A drone's motor drives its rotor through this part at 5.33 to 1, with up to 9 mN·m and about 6,650 rpm at the rotor. Measured up from the top of the rotor's upper bush, a brass pinion (nine teeth, module 0.3, 20°, profile shift +0.35) spans 1.2 to 2.85 mm on an axis 8.55 mm away, and the motor's 8.5 mm can reaches up to 1.05 mm on that axis. The steel shaft is 1.96 mm round up to 0.95 mm and a 3 mm hexagon above; a lid lies at 3.15 mm, and its sloping wall leaves a radius of 7.9 mm up to 2.6 mm. It runs dry and unsealed, 400,000 a year.

The ratio and the pinion set 48 teeth of module 0.3, shifted −0.35 to keep the 8.55 mm centres. Peak tooth force is 9 / 7.2 = 1.25 N. The negative shift and the backlash leave each tooth 0.52 mm thick at its root, so the form factor is only 0.24. Over a 1.2 mm face, that is about 14 MPa: still modest for acetal, which also runs dry against brass.

The motor's can reaches under the teeth, so they lie from 1.35 to 2.55 mm, 0.3 mm above it. Only the 5.8 mm hub drops to the bush.

The bore is 0.02 mm tight on the round journal, which centres the gear. A hexagonal pocket with 0.02 mm of play takes the torque, and its relieved corners clear the shaft's edges.

Five spokes join hub and rim. Rim, spokes and face are all 1.1 to 1.3 mm thick, so the moulding shrinks evenly and stays round. The gate's mark is sunk in the hub's top.

CAD program (FreeCAD, mm):

```python
"""Main gear, upright on the rotor's axis. The top of the upper bush lies at z = 13.75."""

import math
import FreeCAD as App
import Part
from FreeCAD import Vector

BOSS_DRAFT = 0.6
LEAD_IN = 0.4
MODULE = 0.3
GEAR_TEETH = 48
SHIFT = 0.35
BACKLASH = 0.1
GEAR_Z, GEAR_FACE, GEAR_HUB_D, GEAR_HUB_Z, GEAR_RIM_R, SPOKES = 15.1, 1.2, 5.8, 13.8, 5.6, 5
GATE_AT, GATE_POCKET = (2.5, 30), (1.3, 0.3)  # the gear's gate, by radius and angle, is sunk in the top of its hub: across and deep
GEAR_TIGHT, GEAR_PLAY, GEAR_RELIEF = 0.02, 0.02, 0.3  # the gear is pressed lightly on the journal, up to the hexagon, which drives it by its form
SHAFT_D = 1.96
HEX_AF = 3.0
HEX_Z = 14.7


def tan(degrees):
    return math.tan(math.radians(degrees))


def polar(radius, degrees, z=0):
    return Vector(radius * math.cos(math.radians(degrees)), radius * math.sin(math.radians(degrees)), z)


def boss(at, d, tip, root):
    """A boss or counterbore that is d across at its tip and widens toward its root."""
    high = root - tip
    return Part.makeCone(d / 2, d / 2 + high * tan(BOSS_DRAFT), high, Vector(at.x, at.y, tip))


def gear_outline(teeth, shift, z):
    """Involute teeth of 20 degrees, one of them on +x."""
    pressure = math.radians(20)
    pitch = MODULE * teeth / 2
    base, tip, root = pitch * math.cos(pressure), pitch + MODULE * (1 + shift), pitch - MODULE * (1.25 - shift)

    def involute(r):
        angle = math.acos(min(base / r, 1))
        return math.tan(angle) - angle

    def half(r):
        return math.degrees((MODULE * (math.pi / 2 + 2 * shift * math.tan(pressure)) - BACKLASH / 2) / (2 * pitch) + involute(pitch) - involute(r))

    middle, step, edges = (root + tip) / 2, 360 / teeth, []
    for k in range(teeth):
        up, down = ([polar(r, k * step + side * half(r), z) for r in (root, middle, tip)] for side in (-1, 1))
        edges += [
            Part.Arc(*up).toShape(),
            Part.LineSegment(up[2], down[2]).toShape(),
            Part.Arc(*down[::-1]).toShape(),
            Part.LineSegment(down[0], polar(root, (k + 1) * step - half(root), z)).toShape(),
        ]
    return Part.Face(Part.Wire(edges))


def hexagon(across, z):
    return [polar(across / math.sqrt(3), 60 * k, z) for k in range(6)]


def hexagon_wire(across, z):
    corners = hexagon(across, z)
    return Part.makePolygon([*corners, corners[0]])


top = GEAR_Z + GEAR_FACE
rim = gear_outline(GEAR_TEETH, -SHIFT, GEAR_Z).extrude(Vector(0, 0, GEAR_FACE))
rim = rim.cut(Part.makeCylinder(GEAR_RIM_R, GEAR_FACE + 2, Vector(0, 0, GEAR_Z - 1)))

spoke = Part.makeBox(GEAR_RIM_R - 1.4, 1.3, GEAR_FACE, Vector((GEAR_RIM_R + 2) / 2 - (GEAR_RIM_R - 1.4) / 2, -1.3 / 2, GEAR_Z))
spokes = [spoke.rotated(Vector(0, 0, 0), Vector(0, 0, 1), k * 360 / SPOKES) for k in range(SPOKES)]

hub = Part.makeCylinder(GEAR_HUB_D / 2, top - GEAR_HUB_Z, Vector(0, 0, GEAR_HUB_Z))
hub = hub.cut(Part.makeCylinder((SHAFT_D - GEAR_TIGHT) / 2, top - GEAR_HUB_Z + 2, Vector(0, 0, GEAR_HUB_Z - 1)))

gear = rim.fuse([*spokes, hub]).removeSplitter()

# the pocket for the shaft's hexagon, with relieved corners and a lead-in
pocket = Part.Face(hexagon_wire(HEX_AF + GEAR_PLAY, HEX_Z)).extrude(Vector(0, 0, 3))
reliefs = [Part.makeCylinder(GEAR_RELIEF, 3, corner) for corner in hexagon(HEX_AF - GEAR_RELIEF, HEX_Z)]
gear = gear.cut(pocket.fuse(reliefs).removeSplitter())

lead_in = Part.makeLoft([
    hexagon_wire(HEX_AF - 0.1, top - LEAD_IN),
    hexagon_wire(HEX_AF - 0.1 + 2 * (LEAD_IN + 0.1) * tan(35), top + 0.1),
], True, True)
gear = gear.cut(lead_in)
gear = gear.cut(boss(polar(*GATE_AT), GATE_POCKET[0], top - GATE_POCKET[1], top + 0.1))

result = gear
Part.show(result)
```
